A push-button plunger, 4.95 mm in diameter, lowers a small gear out of mesh while a fitter sets a switch. This part guides the plunger in its plate and limits its stroke both ways.

The plate is 6.35 mm thick with a reamed 7 mm hole; its top face is the datum. A coil spring stands on the plate round the plunger, 7.6 mm inside. It lifts a washer held on the plunger, whose underside rests 9.5 mm above the datum. Below the plate a 9 mm retaining clip on the plunger comes to rest at the plate's underside.

The gear must drop by more than 2.5 mm to come free, but after 4 mm the plunger would touch a wheel beneath. The spring pushes with about 4 to 7 N; a fitter may lean on it harder. Dry, closed box. One per actuator, 1,000 a year.

The stroke is the main choice. I set it at 3.5 mm: 1 mm more than the gear needs to come free, and 0.5 mm short of the wheel below. The bush's top therefore stands 6 mm above the plate, where the washer lands on it. Its lower end is flush with the underside and stops the clip on the way up.

That makes a plain sleeve 12.35 mm long. It is also a good guide, about two and a half times the plunger's diameter, so an off-centre push doesn't jam it.

Phosphor bronze runs against a steel plunger with little or no grease. The sleeve is turned from bar and reamed to 5 mm, which leaves 0.05 mm of play, less what the press takes. Its outside is 7.03 mm, a press in the plate, and the same diameter carries on above, inside the spring with room to spare. No flange is needed, because the press holds far more than a fitter's push.

The model, in build123d:

```python
"""Plunger bush."""

import math
from build123d import *

LEAD_IN = 0.5
TOP_T = 6.35
SETTING_D = 5
SPRING = (0.7, 9, 3.5, 13, 9.5)
PUSH = 3.5
BUSH_D = 7


def stepped(start, steps, chamfer=LEAD_IN, inside=False, sharp=()):
    """(r, z) corners of a turned face from its (diameter, end) steps; edges are chamfered, but those at the z in sharp."""
    way, corners = -1 if inside else 1, []
    for k, (d, end) in enumerate(steps):
        for z, side in ((steps[k - 1][1] if k else start, 1), (end, -1)):
            rise = way * (d - steps[k - side][0]) / 2 if 0 <= k - side < len(steps) else chamfer
            c = 0 if z in sharp else min(chamfer, rise)
            corners += [(d / 2 - way * c, z), (d / 2, z + side * c)][::side] if c > 0.01 else [(d / 2, z)]
    return [p for k, p in enumerate(corners) if not k or math.dist(p, corners[k - 1]) > 1e-6]


def half_section(outside, bore=None):
    """The sketch that is revolved about z."""
    inner = bore or [(0, outside[0][1]), (0, outside[-1][1])]
    with BuildSketch(Plane.XZ) as section:
        Polygon(*outside, *inner[::-1], align=None)
    return section.sketch


def turned(outside, bore=None):
    with BuildPart() as part:
        revolve(half_section(outside, bore), Axis.Z)
    return part.part


BUSH = stepped(-TOP_T, [(BUSH_D + 0.03, SPRING[4] - PUSH)], 0.3), stepped(-TOP_T, [(SETTING_D, SPRING[4] - PUSH)], 0.3, inside=True)

result = turned(*BUSH)
```
